- Closes the USB-C opening in the side of a camera drone, and stays attached when open.
- Datum: centre of the opening, on the wall's outer face.
- Opening: 12.4 mm long, 7 mm high, corner radius 2.5 mm.
- A second hole, 2 mm across, lies 11 mm forward at the same height, for whatever keeps the flap on the aircraft.
- The wall is 1.6 mm thick. A circuit board's edge stands 2.5 mm behind its outer face.
- Outside there are 6 mm of free room before a folded arm.
- Opened by fingernail, many times, from -10 to 40 °C, in sun and rain.
- 3,000 a year.

The flap has to squeeze through its own opening, hold there, and bend at every use. Silicone does all three and stays soft in the cold, so one piece pressed in a mould is enough.

The plug fills the 12.4 x 7 mm opening. Behind the wall a lip stands out 0.35 mm all round, with a 45 degree lead so that it pushes in easily. There is 1.7 mm between lip and outer flange, just over the 1.6 mm wall. The lip ends 2.1 mm behind the outer face, clear of the board at 2.5.

Outside, a 0.8 mm flange covers the edge by 1.2 mm all round and gives the nail something to lift. A strap 4 mm wide runs to the small hole. There a 2 mm stem with a 3.4 mm barb keeps the flap on the aircraft. The barb tapers toward its tip, so it goes in more easily than it comes out.

The barb stands out 0.7 mm, twice as far as the lip. At 2.7 mm across it would stand out 0.35 mm, no more than the lip that a fingernail pulls free, and round only 6.3 mm of edge against the lip's 34.5 mm, so a tug on the open flap could pull it out. It ends 2.4 mm behind the outer face, just short of the board's edge.

So wide a barb can't be pushed through a 2 mm hole on a soft stem, so it has a tail 15 mm long, 2 mm thick at the barb's tip and 1.5 mm at its end. The tail draws the barb through the hole from inside, while the drone is still open, and is then cut off at the barb's tip. It passes over the board, whose top lies 1.7 mm below the hole's centre, so a short stub does no harm. The mould parts at the flap's mid-height, so the barb lifts out of it without being squeezed.

The model, in CadQuery:

```python
"""Port flap. A plug with a lip that catches behind the wall, on a tether with a barbed stem and a tail to draw it in.

Drawn where it sits on the aircraft: the opening's centre, on the wall's outer face, is at (-35.5, -10, 78.3).
+x points into the body, -y forward and +z up. WALL is the wall's thickness at its upper rim; at the opening it is 1.6.
"""

import math
import cadquery as cq

HALF, WALL = 35.5, 1.5
USB_Y, USB_Z, USB_SIZE, TETHER_Y, TETHER_D = -10, 78.3, (12.4, 7), -21, 2


def slope(degrees):
    return math.tan(math.radians(degrees))


def rect(width, height, r):
    return cq.Sketch().rect(width, height).vertices().fillet(r)


def port(outset=0.0):
    """The opening's outline, drawn out by outset."""
    return rect(USB_SIZE[0] + 2 * outset, USB_SIZE[1] + 2 * outset, 2.5 + outset)


behind = WALL + 0.2 - HALF
outer = cq.Workplane("YZ", origin=(-HALF, USB_Y, USB_Z))
inner = cq.Workplane("YZ", origin=(behind, USB_Y, USB_Z))

plug = outer.placeSketch(port()).extrude(behind + HALF)
lip = inner.placeSketch(port(0.35)).extrude(0.4, taper=45)

stem, barb = TETHER_D / 2, TETHER_D / 2 + 0.7
tether = (
    cq.Workplane("XY", origin=(0, TETHER_Y, USB_Z))
    .moveTo(-HALF, 0)
    .lineTo(-HALF, stem)
    .lineTo(behind, stem)
    .lineTo(behind, barb)
    .lineTo(behind + 0.7, stem)
    .lineTo(behind + 15.7, stem - 15 * slope(1))  # the tail, cut off at the barb's tip once the flap is fitted
    .lineTo(behind + 15.7, 0)
    .close()
    .revolve(360, (0, 0, 0), (1, 0, 0))
)

cover = outer.placeSketch(port(1.2)).extrude(-0.8)
strap = (
    cq.Workplane("YZ", origin=(-HALF, (TETHER_Y - 2 + USB_Y) / 2, USB_Z))
    .placeSketch(rect(USB_Y - TETHER_Y + 2, 4, 1.5))
    .extrude(-0.8)
)

result = cover.union(strap).union(plug).union(lip).union(tether)
```
